First link of a robot finger, 40 mm from pivot to pivot. Sizes run from the lower pivot: z to the fingertip, y to the gripping side.
- Anchors two pairs of steel arms, 0.8 mm thick and 10 wide, with 2.4 mm holes near their buried ends. The lower pair has inner faces 11.2 mm apart and ends at z = 15; the upper pair, 13.5 apart, ends at z = 25.
- Holds 2.5 mm cross pins at y = 2.9, z = 9.3 and 30.7; the longer is 15.8 mm.
- A 0.7 mm cord pulls with up to 91 N through a 1.6 mm liner at y = 1.2, z = 10.5 to 29.5. Beyond the pins it swings toward +y.
- Knuckles of 7 mm radius turn at both pivots. Their backs lie at y = -7.5, and their stops at z = 7.3 and 33.5.
- Two 1.7 × 6.5 mm tapping screws, 3.8 mm apart at z = 20, hold a 1 mm strip on the back.
- A soft pad is bonded on from y = 7.
- The palm leaves 17.8 mm of width.
- Takes knocks; 60 a year.

The link has to grip thin steel arms, guide a cord and take knocks. I cast it in polyurethane of 60 Shore D round the arms, pins and liner. The resin flows through the arms' holes and keys them, so no screws are needed, and a small mould is enough for 60 a year.

- Width is 17 mm. That buries the 15.8 mm pin, covers the outer arms by 0.95 mm and leaves 0.4 mm a side in the palm.
- The back lies at y = -7.5, flush with the knuckles, so the strip lies flat. Its ends at z = 7.3 and 33.5 meet the stops.
- The upper end is hollowed to 7.3 mm radius, 0.3 mm clear of the knuckle.
- Slots 2.2 mm wide at both ends, open toward the pad, let the cord swing out when a joint bends.
- The strip's screws cut their own thread in 1.3 mm pilots, 6.1 mm deep.
- The front is flat at y = 7 for the pad.

The model, in FreeCAD:

```python
"""Base bone."""

import FreeCAD as App
import Part
from FreeCAD import Vector

BASE_L = 40
BONE_W = 17
BACK = 7.5
CREST = 11
PAD_SEAT = 7  # the hard core ends here and the soft pad begins
PAD_R, BACK_R = 3, 1.5
DRUM_R, DRUM_ROOM = 7, 7.3
BASE_START = 7.3
LONG_LIP = 6.5  # a bone's back ends so far below the next pivot, and stops it at straight
PIVOT_D = 4
PRESS = 0.02
ARM_T = 0.8
ARM_R = 5
ARM_L = 15
ARM_KEYS, ARM_KEY_D = [(-2.3, 12.7), (2.3, 12.7)], 2.4  # urethane flows through these
INNER_ARM, OUTER_ARM = 5.6, 6.75  # inner faces of the arms
SLOT_W = 2.2
SLOT_FLOOR = 0.4
GUIDE_Y, GUIDE_Z, GUIDE_D = 2.9, 9.3, 2.5  # from the nearer pivot
GUIDE_L = {"Short guide pin": 2 * (INNER_ARM + ARM_T), "Guide pin": 15.8}
LINER_D, LINER_BORE, LINER_START = 1.6, 0.9, 10.5
LINER_Y = GUIDE_Y - (GUIDE_D + LINER_BORE) / 2  # the wires that hold it in the mould just pass the guide pins
BAND_PAIR = 1.9
BAND_PILOT = 1.3
BAND_SCREW_L = 6.5

X, Y, Z = Vector(1, 0, 0), Vector(0, 1, 0), Vector(0, 0, 1)
YZ = App.Rotation(Y, Z, X)  # x, y and z of a flat part turn to y, z and x


def block(x, y, z):
    """A box from its spans."""
    return Part.makeBox(x[1] - x[0], y[1] - y[0], z[1] - z[0], Vector(x[0], y[0], z[0]))


def edges_at(shape, *centres):
    return [e for e in shape.Edges if any(e.CenterOfMass.distanceToPoint(c) < 1e-4 for c in centres)]


def both(half):
    return (-half, half)


def arm_places(length):
    """Two inner arms reach down to a bone's own pivot, two outer ones up to the next."""
    inner = [App.Placement(Vector(x, 0, 0), YZ) for x in (INNER_ARM, -INNER_ARM - ARM_T)]
    outer = [App.Placement(Vector(x, 0, length), App.Rotation(Y, 180) * YZ) for x in (OUTER_ARM + ARM_T, -OUTER_ARM)]
    return inner + outer


def guide_places(length):
    """Each guide pin is pressed through a pair of arms, and holds them at their distance while the bone is cast."""
    return {name: App.Placement(Vector(-GUIDE_L[name] / 2, GUIDE_Y, z), YZ) for name, z in zip(GUIDE_L, (GUIDE_Z, length - GUIDE_Z))}


def phalanx(length, start, lip):
    """The skin of a long bone with its pad."""
    rise, fall, end = start + 8, max(length - 20.5, start + 8), length - DRUM_R
    heel, toe = 9, 20  # radii of the pad's two ends
    half = BONE_W / 2

    pad = block(both(half), (-2 * CREST, CREST), (rise - heel, fall + toe))
    pad = pad.makeFillet(heel - 0.01, edges_at(pad, Vector(0, CREST, rise - heel)))
    pad = pad.makeFillet(toe - 0.01, edges_at(pad, Vector(0, CREST, fall + toe)))
    rims = [e for e in pad.Edges if abs(abs(e.CenterOfMass.x) - half) < 1e-4 and e.CenterOfMass.y > 1 - 2 * CREST]
    pad = pad.makeFillet(PAD_R, rims)

    top = length - lip
    corners = [(2 * CREST, start), (2 * CREST, end), (0, end), (0, top), (-BACK, top), (-BACK, start), (2 * CREST, start)]
    side = Part.Face(Part.makePolygon([Vector(-half, y, z) for y, z in corners]))
    body = side.extrude(Vector(BONE_W, 0, 0))
    body = body.makeFillet(BACK_R, edges_at(body, *[Vector(x, -BACK, (start + top) / 2) for x in both(half)]))

    drum = Part.makeCylinder(DRUM_ROOM, 2 * BONE_W, Vector(-BONE_W, 0, length), X)
    return pad.common(body).cut(drum)


def steel_arm(eye):
    end = Part.Arc(Vector(-ARM_R, 0, 0), Vector(0, -ARM_R, 0), Vector(ARM_R, 0, 0)).toShape()
    sides = Part.makePolygon([Vector(ARM_R, 0, 0), Vector(ARM_R, ARM_L, 0), Vector(-ARM_R, ARM_L, 0), Vector(-ARM_R, 0, 0)])
    arm = Part.Face(Part.Wire([end] + sides.Edges)).extrude(Vector(0, 0, ARM_T))
    arm = arm.makeFillet(1.5, edges_at(arm, *[Vector(x, ARM_L, ARM_T / 2) for x in both(ARM_R)]))
    holes = [(0, 0, eye), (GUIDE_Y, GUIDE_Z, GUIDE_D - PRESS)] + [(x, y, ARM_KEY_D) for x, y in ARM_KEYS]
    for x, y, d in holes:
        arm = arm.cut(Part.makeCylinder(d / 2, ARM_T, Vector(x, y, 0)))
    return arm


def rod(d, length):
    """A cross pin with chamfered ends."""
    pin = Part.makeCylinder(d / 2, length)
    return pin.makeChamfer(min(d / 10, 0.2), [e for e in pin.Edges if isinstance(e.Curve, Part.Circle)])


length = BASE_L
bone = phalanx(length, BASE_START, LONG_LIP)
bone = bone.cut(block(both(BONE_W), (PAD_SEAT, 2 * CREST), (0, length)))

arm = steel_arm(PIVOT_D)
for place in arm_places(length):
    bone = bone.cut(arm.transformed(place.toMatrix()))

# guide pins, liner and the tendon's way between them
for name, place in guide_places(length).items():
    bone = bone.cut(rod(GUIDE_D, GUIDE_L[name]).transformed(place.toMatrix()))
for ends in ((0, GUIDE_Z), (length - GUIDE_Z, length)):
    bone = bone.cut(block(both(SLOT_W / 2), (SLOT_FLOOR, CREST), ends))
bone = bone.cut(Part.makeCylinder(LINER_D / 2, length - 2 * LINER_START, Vector(0, LINER_Y, LINER_START)))
bone = bone.cut(Part.makeCylinder(LINER_BORE / 2, length, Vector(0, LINER_Y, 0)))
for x in both(BAND_PAIR):
    bone = bone.cut(Part.makeCylinder(BAND_PILOT / 2, BAND_SCREW_L - 0.4, Vector(x, -BACK, length / 2), Y))

result = bone.removeSplitter()
Part.show(result)
```
